Three equal panels in a row close the top of a 40 ft steel container. People walk on them during lashing and service.

- Side rails: 160 mm wide, flat on top, inner edges 2114 mm apart.
- Length to cover: 11836 mm between the corner fittings, shared by the three panels.
- The fittings rise 26 mm above the rails' tops. By the ISO rules the roof stays at least 6 mm below the fittings' tops.
- Load: 3 kN on any patch of 600 x 300 mm, with no beam between the side rails to rely on.
- Joints between panels, and to the rails, must be watertight for life.
- Outdoors, painted with the container; 600 panels a year.

A flat sheet thin enough to be light would sag under two people across 2.1 m, and only 20 mm of height is free. I therefore press ribs into 2 mm S235 sheet: 18 across each panel, 18 mm high, so that the panel is 20 mm high in all.

Each rib is 90 mm wide on top and 150 mm at its foot, at 218 mm pitch. With its 600 mm side along the container, the patch rests on about three. As a simple beam, 3000 N x 2114 mm / 4 = 1.59 kN m; with 2.6 cm³ a rib, this gives some 200 MPa at mid-span.

Turned, with its 300 mm side along the container, the patch can rest on a single rib. The moment is then 3000 N x (2114 - 300) mm / 4 = 1.36 kN m, and that rib alone would see some 520 MPa, over twice the yield of S235. The sheet passes part of the load to the neighbours: the panel is about 190 times as stiff along the ribs as across them, so as a ribbed plate it spreads the load over 0.9 x 2114 mm / 190^(1/4) = 512 mm, or 2.35 ribs. This holds for the first sine wave of the moment, 1.24 kN m; the sharper rest, 0.12 kN m, stays on the loaded rib. That rib carries 1.24 / 2.35 + 0.12 = 0.65 kN m, which gives some 250 MPa. S235 yields at 235 MPa, so in this steel the panel misses its load: the sheet must be S355, still 2 mm thick. It also bends crosswise as it passes the load on, so the roof load test has to include the patch turned this way at mid-span, centred on a rib.

The ribs stop 114 mm short of the panel's sides. That leaves a flat edge, of which 62 mm lies on each rail for a continuous weld. The flat strip between rib and rail is the weaker place, and the roof load test has to prove it. Each panel is 3945 x 2238 mm. One press tool, used rib by rib, makes them all.

The model, in build123d:

```python
"""Roof panel."""

from build123d import *

def row(count, pitch, middle=0):
    return [middle + (k - (count - 1) / 2) * pitch for k in range(count)]


def span(ends):
    return ends[1] - ends[0]


L = 12192
CORNER_L = 178
SIDE_X = (CORNER_L, L - CORNER_L)
ROOF_PANELS, ROOF_T, ROOF_W = 3, 2, 2238
ROOF_L = span(SIDE_X) / ROOF_PANELS
RIBS, RIB_PITCH, RIB_W, RIB_L, RIB_H, RIB_SLOPE = 18, 218, 90, 1950, 18, 30
STAND = (Align.CENTER, Align.CENTER, Align.MIN)
CUT = Mode.SUBTRACT


def level(z):
    return Plane.XY.offset(z)


with BuildPart() as rib:
    for z, grow in ((0, RIB_SLOPE), (RIB_H, 0)):
        with BuildSketch(level(z)):
            SlotOverall(RIB_L + 2 * grow, RIB_W + 2 * grow, rotation=90)
    loft(ruled=True)
with BuildPart() as panel:
    Box(ROOF_L, ROOF_W, ROOF_T, align=STAND)
    for z, mode in ((ROOF_T, Mode.ADD), (0, CUT)):
        with Locations(*[(x, 0, z) for x in row(RIBS, RIB_PITCH)]):
            add(rib.part, mode=mode)

result = panel.part
```
